A friction drive unit pushes a carriage plate along its track. The two must be tied firmly in that direction, yet the unit has to float 1.5 mm sideways each way. Two identical ties do this, one on each face of the plate. Design the tie.

Datum: x from the plate's edge toward the unit, y from the tie's near side, the same way for both ties, z from the tie's mid-height. The plate has M5 threads at x = -6.5, z = ±15. The unit's end face is at x = 51, with M5 threads at y = 13.5, z = ±6. The plate widens 22 mm below mid-height.

The drive's thrust peaks at 198 N. Allow 500 N when the unit meets its end buffer. Both figures are shared by the two ties. It is wet and gritty there. Yearly need: 600.

A flat leaf is stiff in its own plane and soft across it, with no joint to wear in the grit. I make it 1.5 mm thick and 40 mm high, which clears the wider part of the plate by 2 mm.

Over the 51 mm span, a float of 1.5 mm bends it to about 3 x 193,000 x 1.5 x 1.5 / 51² = 500 MPa. At the buffer each leaf takes 250 N. Acting 12.75 mm off the leaf's middle, that adds some 210 MPa at the bend. Soft stainless would stay bent. Full-hard 301 strip yields at about 965 MPa and resists the water.

One end laps 13 mm onto the plate. The other is bent into a 19 mm flange that lies on the unit's end face. The inside radius is 6 mm, four times the thickness, because hard strip cracks in a tight bend.

All four holes are 5.5 mm. The leaf is laser cut, then bent once.

CAD program (CadQuery, mm):

```python
"""Drive link. One of two leaves from a plate's faces to the drive unit: stiff along the track, and about 0.2 kN/mm each across it. x runs toward the unit, and x = 0 lies 36 beyond the plate's edge."""

import cadquery as cq

LINK_T = 1.5
LINK_BEND = 6
LINK_GAP = 15
LINK_H = 40
LINK_LAP = 13
LINK_FLANGE = 19
LINK_SCREW_V = 13.5
LINK_SCREW_PITCH = 12
LINK_LAP_PITCH = 30
SHOULDER_L = 36
CLEAR = {3: 3.4, 4: 4.5, 5: 5.5, 6: 6.6, 8: 9, 10: 11, 12: 13.5}


def row(pitch, count):
    return [(k - (count - 1) / 2) * pitch for k in range(count)]


LINK_LAP_SCREWS = [(-SHOULDER_L - LINK_LAP / 2, w) for w in row(LINK_LAP_PITCH, 2)]

outside = LINK_BEND + LINK_T
link = (
    cq.Workplane("XY")
    .moveTo(-SHOULDER_L - LINK_LAP, 0)
    .lineTo(LINK_GAP - outside, 0)
    .tangentArcPoint((LINK_GAP, outside), relative=False)
    .lineTo(LINK_GAP, LINK_FLANGE)
    .lineTo(LINK_GAP - LINK_T, LINK_FLANGE)
    .lineTo(LINK_GAP - LINK_T, outside)
    .tangentArcPoint((LINK_GAP - outside, LINK_T), relative=False)
    .lineTo(-SHOULDER_L - LINK_LAP, LINK_T)
    .close()
    .extrude(LINK_H / 2, both=True)
)
lap_holes = cq.Workplane("XZ").pushPoints(LINK_LAP_SCREWS).circle(CLEAR[5] / 2).extrude(-LINK_T)
flange_holes = (
    cq.Workplane("YZ", origin=(LINK_GAP, 0, 0))
    .pushPoints([(LINK_SCREW_V, w) for w in row(LINK_SCREW_PITCH, 2)])
    .circle(CLEAR[5] / 2)
    .extrude(-LINK_T)
)

result = link.cut(lap_holes).cut(flange_holes)
```
